A long drive tube in a robot's forearm floats between two splined stubs. Each end of the tube needs a socket, the same part at both ends.

- Tube: 42.4 mm outside, 3.2 mm wall, its bore ground to 36.4 mm for 28 mm.
- Stub: involute spline, module 1, 35 teeth, pressure angle 20 degrees, 14 mm long, tip 36.9 mm.
- The tube may float 1 mm either way, and the socket must limit that.
- One stub goes on beyond its teeth as a nose, 31.9 mm in diameter and 15 mm long. It carries a 2 mm O-ring, centred 3.4 mm from its end, that must seal in the socket.
- A lip seal for a 42 mm shaft is pushed over the socket at assembly.
- Peak torque 20 N m, reversing; splines packed with paste.
- 300 a year, two to a robot.

The tube's 36 mm bore leaves no metal for teeth that must reach in to 33 mm, so the socket is a short piece of its own, pressed into the tube. It is turned from pre-hardened 42CrMo4, which needs no heat treatment after the teeth are cut.

The spigot is 25 mm long and 0.05 mm tight. That gives about 20 MPa in the joint, which holds some 120 N m by friction against a peak of 20 N m.

The head is 41.5 mm in diameter and 22 mm long, so the 42 mm lip seal passes over it unharmed.

Inside, from the mouth, come 14 mm of spline, lead-in included, and an undercut 4 mm wide and 38 mm in diameter. A broach could not pass the narrower bore behind, so the teeth are slotted gap by gap with a form tool, which runs out and drops its chips there. The undercut's far flank meets the stub's tip and ends the float.

Behind it the bore closes to a smooth 32 mm land for the O-ring. The land is narrower than the teeth, so the O-ring passes them untouched.

The part in FreeCAD (millimetres):

```python
"""J5 spline end. Behind its undercut lies the land for the O-ring."""

import math

import FreeCAD as App
import Part
from FreeCAD import Vector

FINE_BACKLASH = 0.015  # off each tooth: of ground gears and of splines
BREAK = 0.5


def polar(radius, angle):
    return Vector(radius * math.cos(math.radians(angle)), radius * math.sin(math.radians(angle)), 0)


def spun(profile):
    """A solid of revolution about z from (diameter, z) corners."""
    points = [Vector(d / 2, 0, z) for d, z in profile]
    face = Part.Face(Part.makePolygon([*points, points[0]]))
    return face.revolve(Vector(0, 0, 0), Vector(0, 0, 1), 360)


def gear_outline(module, teeth, backlash, over, under):
    """Involute teeth of 20 degrees, the first on +x, with their roots outside the base circle; over and under are their heights from the pitch circle, in modules."""
    pitch = module * teeth / 2
    base, tip, root = pitch * math.cos(math.radians(20)), pitch + over * module, pitch - under * module

    def involute(radius):
        angle = math.acos(base / radius)
        return math.tan(angle) - angle

    def half(radius):
        return math.degrees((math.pi * module / 2 - backlash) / (2 * pitch) + involute(pitch) - involute(radius))

    radii = (root, (root + tip) / 2, tip)
    edges = []
    for k in range(teeth):
        middle = 360 * k / teeth
        rising = [polar(r, middle - half(r)) for r in radii]
        falling = [polar(r, middle + half(r)) for r in reversed(radii)]
        following = polar(root, 360 * ((k + 1) % teeth) / teeth - half(root))
        edges += [
            Part.Arc(*rising).toShape(),
            Part.LineSegment(rising[-1], falling[0]).toShape(),
            Part.Arc(*falling).toShape(),
            Part.LineSegment(falling[-1], following).toShape(),
        ]
    return Part.Face(Part.Wire(edges))


def entering(diameter, end, other, lead=BREAK):
    """A journal from the end with its lead-in to its other end; with a negative lead, a bore from its mouth."""
    return [(diameter - 2 * lead, end), (diameter, end + math.copysign(lead, other - end)), (diameter, other)]


SPLINE_LENGTH = 14
SPLINE_RELIEF, SPLINE_CLEAR = 4, 0.5  # the undercut in which the slotting tool runs out and drops its chips: its width; by how much it and the mouth are wider than the gaps
UNDERCUT_END = SPLINE_LENGTH + SPLINE_RELIEF

MODULE, TEETH = 1, 35
MOUTH = MODULE * (TEETH + 2.5) + SPLINE_CLEAR  # also the diameter of the undercut
NOSE_LAND = 32
SEAL_LEAD = 1

# A spline socket, turned with its lead-in and undercut and pressed into a tube with retaining compound; z = 0 is its mouth.
HEAD = (41.5, 22)  # diameter, length
SPIGOT = (36.4, 25)  # the tube's bore as ground, length
TIGHT = 0.05
LENGTH = HEAD[1] + SPIGOT[1]

outside = [
    *entering(HEAD[0], 0, HEAD[1]),
    *entering(SPIGOT[0] + TIGHT, LENGTH, HEAD[1])[::-1],
]
inside = [
    *entering(NOSE_LAND, 0, SPLINE_LENGTH, (NOSE_LAND - MOUTH) / 2),
    (MOUTH, SPLINE_LENGTH),
    (MOUTH, UNDERCUT_END),
    *entering(NOSE_LAND, UNDERCUT_END, LENGTH, -SEAL_LEAD),
]
end = spun([*outside, *inside[::-1]])

socket = gear_outline(MODULE, TEETH, -FINE_BACKLASH, 1.25, 1)
end = end.cut(socket.extrude(Vector(0, 0, SPLINE_LENGTH)))

result = end
Part.show(result)
```
